A small indoor quadcopter looks much the same from both ends, and its pilot steers by knowing which end leads. This piece marks the nose from above.
- It sits on the black ABS top face, on the centre line, with its own front edge 1.7 mm behind the craft's.
- The land there is 10.4 mm wide between two openings, with its edges rounded by 0.3 mm. Over the first 2.9 mm behind the craft's front edge it is at least 14.8 mm wide.
- It must not cover the openings, which feed air to the rotors.
- At most 0.5 mm may be added to the craft's height.
- It sees knocks, fingers and dry rooms at 5 to 40 °C, and carries no load.
- 200,000 a year, fitted by hand in a second or two.

Colour is all that this piece has to add, so I use green self-adhesive PET film, 0.2 mm thick, die-cut. A moulded badge would need its own tool and a way to hold it.

The outline is a trapezoid, 4 mm long, with a 10.8 mm base and sides at 72°, so it narrows to 8.2 mm. The base goes to the front, where the land is widest, and the sides draw in behind it, clear of the openings. The taper also shows the fitter which way round it goes.

The corners are rounded by 0.5 mm, because a sharp corner of film is the first to lift under a finger. The rounding also brings the greatest width down to about 10.4 mm.

CAD program (CadQuery, mm):

```python
"""Front tab. Its adhesive underside is z = 0 and its base faces the front, -y; the origin lies 3.7 mm behind the craft's front edge."""

import cadquery as cq

TAB_T, TAB_R = 0.2, 0.5
FRONT_TAB_W = 10.8
FRONT_TAB_L = 4
FRONT_TAB_SLANT = 72

plan = (
    cq.Sketch()
    .trapezoid(FRONT_TAB_W, FRONT_TAB_L, FRONT_TAB_SLANT)
    .vertices()
    .fillet(TAB_R)
    .reset()
)

result = cq.Workplane("XY").placeSketch(plan).extrude(TAB_T)
```
